An outboard on a model boat tilts by hand on this piece, which sits on the transom. One a year, wet, in fresh water.

Datum is the tilt axis, across the boat. The transom is 5 mm thick, centred under the axis, with its top 8 mm below. Two M2 screws enter it from the front, 5 mm either side of centre and 14.5 mm down.

The tilting head is 11 mm wide, or 11.5 mm over the friction pad on its starboard side, with a 4.9 mm knuckle radius, on an M3 screw. A 5 mm sleeve pushes it from port to starboard with 60 N and must slide freely. Fully down, the head's heel, 5.5 mm below the axis and 2.5 to 7 mm aft of it, needs a stop. At 60 degrees up its front face, 5.2 mm from the axis, needs another. Leads leave that face within 2.6 mm of the centre line. A knock puts 14 N on the outboard 53 mm below the axis.

The knock makes 14 x 53 = 742 N mm. Pushed forward, the heel takes it about 4 mm behind the axis, so some 186 N bears on 3 x 11 mm, or 5.6 MPa. Sintered PA12 carries that and does not mind water. Its shape, a fork above and a saddle below, would need several set-ups to mill for one piece.

The saddle reaches 10 mm down both faces of the transom. It sits against the front face and has 0.4 mm of play behind, so it slips on over paint. The bridge between saddle and fork is 2.5 mm thick, rests on the transom's top and is the lower stop. Two ramps in front are the upper stop, with a 5.2 mm gap between them for the leads.

The fork is 12 mm wide between 2 mm cheeks, and its mouth is flared. The port hole is 5.3 mm, so the sleeve slides through and presses the head directly; neither cheek has to bend.

The model, in build123d:

```python
"""Bracket. Straddles the transom. The head's heel stops on its bridge, and at full tilt its face on two ramps, with the leads between them.
The head is drawn against the starboard cheek by a sleeve that slides in the port one, so that the screw bends neither cheek.
The origin is on the tilt axis, with x forward, y to port and z up. PIVOT_Z, TRANSOM_TOP and the screws' z are heights above the bench on which the boat stands."""

import math
from build123d import *

TRANSOM_T = 5
TRANSOM_TOP = 83
PLAY, RUNNING_PLAY = 0.2, 0.3  # twice the first on the transom's thickness, all of it behind; the second on the sleeve's diameter
LEAD_IN = 0.4
PIVOT_Z = 91
TILT = 60
CHEEK_R, BRACKET_Y, FORK_Y, BRACKET_DROP = 5.5, 8, 6, 18
PIVOT_HOLE = 3.2
SLEEVE_D = 5
BRACKET_SCREWS = [(side * 5, 76.5) for side in (-1, 1)]  # y, z: 5 above the water
HEAD_FRONT = 5.2
DUCT_MOUTH = 2.6


def both_sides(half):
    """A closed outline from the points of its half at positive x."""
    return [*half, *((-u, v) for u, v in reversed(half) if u)]


def ramp(x):
    return (x * math.cos(math.radians(TILT)) - HEAD_FRONT) / math.sin(math.radians(TILT))

ramp_x = (HEAD_FRONT - CHEEK_R * math.sin(math.radians(TILT))) / math.cos(math.radians(TILT))
slot_h = BRACKET_DROP + TRANSOM_TOP - PIVOT_Z
with BuildPart() as part:
    with BuildSketch(Plane.XZ) as side:
        Circle(CHEEK_R)
        Rectangle(2 * CHEEK_R, BRACKET_DROP, align=(Align.CENTER, Align.MAX))
        with Locations((-PLAY, -BRACKET_DROP)):
            Rectangle(TRANSOM_T + 2 * PLAY, slot_h, align=(Align.CENTER, Align.MIN), mode=Mode.SUBTRACT)
        chamfer(side.vertices().group_by(Axis.Y)[0], 0.6)
        Circle(PIVOT_HOLE / 2, mode=Mode.SUBTRACT)
    extrude(amount=BRACKET_Y, both=True)
    with BuildSketch(Plane.XZ):
        Polygon((-CHEEK_R, -CHEEK_R), (ramp_x, -CHEEK_R), (CHEEK_R, ramp(CHEEK_R)), (CHEEK_R, CHEEK_R), (-CHEEK_R, CHEEK_R), align=None)
    extrude(amount=FORK_Y, both=True, mode=Mode.SUBTRACT)
    with BuildSketch(Plane.YZ):
        Polygon(*both_sides([(FORK_Y, CHEEK_R - 1.5), (FORK_Y + LEAD_IN, CHEEK_R)]), align=None)
    extrude(amount=CHEEK_R, both=True, mode=Mode.SUBTRACT)
    with Locations(Location((0, BRACKET_Y, 0), (-90, 0, 0))):
        CounterSinkHole((SLEEVE_D + RUNNING_PLAY) / 2, SLEEVE_D / 2 + LEAD_IN, BRACKET_Y, 90)
    with Locations((0, 0, -CHEEK_R)):
        Box(CHEEK_R, 2 * DUCT_MOUTH, CHEEK_R, align=(Align.MIN, Align.CENTER, Align.MIN), mode=Mode.SUBTRACT)
    with Locations(Plane((0, 0, -PIVOT_Z), (0, 1, 0), (1, 0, 0))):
        with Locations(*BRACKET_SCREWS):
            Cylinder(1.2, 2 * CHEEK_R, mode=Mode.SUBTRACT)

result = part.part
```
